Two cabinet doors are stopped and locked by this part, which hangs under a shelf. Take the cabinet's middle and the doors' front face as datum. The shelf's front edge is 40 mm back; it has M4 threads 52 mm back, at 5 mm left and 37 mm right. When shut, a tab on the doors ends 21 mm back, between 14 mm left and 12 mm right. The lock turns about an axis 36 mm to the right and 28 mm below the shelf. Its tongue, 18 mm wide, reaches 31 mm up from that axis, lies 30 to 34 mm back, and swings down to the right to open. Someone may pull the locked door with 200 N. 60 a year.

A flat plate of 3 mm DC01 does both jobs, laser cut and not bent. Its front edge lies 21.5 mm back, so the doors' tab meets it after 0.5 mm.

The tongue rises through a slot, 29 to 37 mm back, with 1 mm of play in front. As it swings, its corner sweeps 20 mm to the right of the axis at the plate's level, while the plate ends at 16 mm. The slot is therefore open on the right.

That leaves a strip 7.5 mm wide in front of the tongue, held at one end, to take the pull. With 200 N at the tongue's middle, 13 mm from the root, it sees 2,600 / (3 × 7.5² / 6) = 92 MPa, below the 140 MPa at which the softest DC01 yields.

Two 4.5 mm holes match the shelf's threads.

The model, in build123d:

```python
"""Door keeper."""

from build123d import *

CLEARANCE = {3: 3.4, 4: 4.5, 5: 5.5, 6: 6.6, 8: 9, 10: 11, 12: 13.5}
CUT = Mode.SUBTRACT
CENTRE = [(0, 0)]


def grid(xs, ys):
    return [(x, y) for x in xs for y in ys]


FLOOR_SHEET = 3
DOOR_DEPTH = 18
HANDLE = (36, 350)
KEEPER_SCREWS = grid((-5, 37), [52])
CAM = (18, 4)
CAM_AT = 30


def outline(points, radius=0):
    anticlockwise = sum(a[0] * b[1] - a[1] * b[0] for a, b in zip(points, points[1:] + points[:1])) > 0
    face = Face(Wire.make_polygon(points if anticlockwise else points[::-1]))
    return face.fillet_2d(radius, face.vertices()) if radius else face


def rect(x0, x1, y0, y1, radius=0):
    return outline([(x0, y0), (x1, y0), (x1, y1), (x0, y1)], radius)


def pad(face, z0, z1, on=Plane.XY, taper=0, mode=Mode.ADD):
    """Extrudes an outline from z0 to z1; with a taper it narrows towards z1."""
    face = on.offset(z0) * face
    extrude(face if z1 > z0 else -face, abs(z1 - z0), taper=taper, mode=mode)


def rods(d, z0, z1, at=CENTRE, on=Plane.XY, mode=Mode.ADD):
    with BuildSketch(on.offset(z0)) as sketch:
        with Locations(*at):
            Circle(d / 2)
    extrude(sketch.sketch, z1 - z0, dir=on.z_dir, mode=mode)


def holes(d, z0, z1, at=CENTRE, on=Plane.XY):
    rods(d, z0, z1, at, on, CUT)


front = DOOR_DEPTH + FLOOR_SHEET + 0.5
with BuildPart() as part:
    pad(rect(-20, HANDLE[0] + 16, front, 62, 2), 0, FLOOR_SHEET)
    pad(rect(HANDLE[0] - CAM[0] / 2 - 4, 80, CAM_AT - 1, CAM_AT + CAM[1] + 3, 2), 0, FLOOR_SHEET, mode=CUT)
    holes(CLEARANCE[4], 0, FLOOR_SHEET, KEEPER_SCREWS)

result = part.part
```
